- Covers the cable space behind a robot's cast base, between the casting and an upright connector panel. It goes on last, over finished wiring, and comes off for service.
- Datum: the panel's outer face (x = 0, forward positive), the middle plane (y = 0) and the casting's top seat (z = 0). The panel's top flange is level with that seat.
- Casting: its end is at x = 197, with a rim 405 mm wide there. Four M8 threads lie at x = 222, y = ±52 and ±156.
- Panel flange: three M5 nuts at x = 28, y = −150, 0 and 150. The panel is 407.4 mm wide, and its floor ends at z = −181.
- The sockets stand out 29 mm behind the panel.
- Sawdust and splinters fall from above. No load but knocks.
- 30 needed each year.

The panel closes the back and the floor, and the casting the front, so a top and two sides are enough: one sheet with two bends. I use 3.04 mm S235, laser-cut, folded and powder-coated, stiff enough to take a knock without ribs.

With the sides 408 mm apart inside, there would be 1.5 mm on each side of the casting's rim, but only 0.3 mm on each side of the 407.4 mm panel. Powder on both inner faces takes 0.16 mm and a folding error can take 0.5 mm, more than the 0.6 mm there would be in all, so the hood could jam on the panel. The sides therefore stand 409 mm apart, which leaves 0.8 mm on each side of the panel and 2 mm on each side of the rim. They reach down to the panel's floor and lap the casting by 18 mm, so falling dust has no straight way in.

The top runs on past the sides at both ends. In front it becomes a tab with four 9 mm holes over the casting's threads. At the back it forms a 30 mm brow, just longer than the sockets, which keeps falling dust off them. Both extensions are narrower than the fold, so they stay flat. Every screw goes in from above.

The model, in OpenSCAD:

```openscad
// Connector hood, drawn upside down: the top's outer face lies on z = 0, and the sides rise from it.
//
// X runs across the hood (the brief's y), and Y runs forward, with the panel's outer face at y = -627.

$fn = 96;

clear_of_5 = 5.5;
clear_of_8 = 9;
sheet_t = 3.04;
bend_r = 3;
base_top = 195;
tunnel_end = -430;
tunnel_half = 200;
box_end = -627;
hood_screw_x = -405;
box_bottom = 14;
hood_lap = 18;
hood_brow = 30;

hood_spots = [for (y = [-156, -52, 52, 156]) [y, hood_screw_x]];
box_screw_x = box_end + 28;
hood_half = tunnel_half + 1.5;  // the bends start here, and the sides' inner faces stand bend_r further out
panel_screw_y = [-150, 0, 150];
hood_height = base_top + sheet_t - box_bottom;
hood_front = tunnel_end + hood_lap;
eps = 0.1;

module oblong(x0, x1, y0, y1, r) {
    offset(r = r)
        translate([x0 + r, y0 + r])
            square([x1 - x0 - 2 * r, y1 - y0 - 2 * r]);
}

// The sheet's section across the hood, left tall so that the sides can be trimmed
module folded_section() {
    module core() {
        translate([-hood_half, sheet_t + bend_r])
            square([2 * hood_half, hood_height]);
    }
    difference() {
        offset(r = bend_r + sheet_t) core();
        offset(r = bend_r) core();
    }
}

// Top and sides, with the sides' free corners rounded
module folded() {
    intersection() {
        translate([0, hood_front + eps, 0])
            rotate([90, 0, 0])
                linear_extrude(hood_front - box_end + 2 * eps)
                    folded_section();
        rotate([90, 0, 90])
            linear_extrude(3 * hood_half, center = true)
                oblong(box_end, hood_front, -10, hood_height, 3);
    }
}

module hood() {
    difference() {
        union() {
            folded();
            // brow over the panel and lap over the tunnel
            linear_extrude(sheet_t)
                oblong(5 - hood_half, hood_half - 5, box_end - hood_brow, hood_screw_x + 20, 6);
        }
        for (spot = hood_spots)
            translate([spot[0], spot[1], -eps])
                cylinder(d = clear_of_8, h = sheet_t + 2 * eps);
        for (y = panel_screw_y)
            translate([y, box_screw_x, -eps])
                cylinder(d = clear_of_5, h = sheet_t + 2 * eps);
    }
}

hood();
```
